- Two of these hold an air cylinder above its bracket, one at each mounting screw.
- Datum: the bracket's flat upper face. The cylinder's flat underside must lie 10 mm above it; the moving end plate then clears a guide rail by 1.5 mm.
- An M4 screw passes through cylinder, support and bracket, and clamps them with about 3 kN. The holes in both neighbours are 4.5 mm.
- The cylinder is 42 mm wide and the screws lie on its centre line, so there is room for 40 mm across.
- The cylinder pushes lengthwise with up to 94 N, shared by both supports.
- Indoors and dry. 60 a year.

A plain tube round each screw is enough, because the clamped joint carries the side load. With friction at 0.15, two screws at 3 kN hold 900 N against 94 N.

It is turned from 6061 bar and parted off at 10 mm, which makes both end faces square to the bore in one clamping. The bore is 4.5 mm, the same as in the neighbours, so the screw lines everything up.

The outside is 12 mm, and one outer edge has a 0.3 mm chamfer. That end is a ring of 86 mm², and 3 kN presses it with 35 MPa, which marks neither the cylinder nor the bracket. Anodising matches the parts around it.

The model, in CadQuery:

```python
"""Cylinder spacer."""

import cadquery as cq

CLEAR = {3: 3.4, 4: 4.5, 5: 5.5, 6: 6.6, 8: 9}
TRANSFER_SPACER = 10

CYLINDER_SPACER = (12, CLEAR[4], TRANSFER_SPACER)


def make_spacer(d, bore, length):
    return (
        cq.Workplane("XY")
        .circle(d / 2)
        .circle(bore / 2)
        .extrude(length)
        .faces(">Z")
        .edges(cq.selectors.RadiusNthSelector(-1))
        .chamfer(0.3)
    )


result = make_spacer(*CYLINDER_SPACER)
```
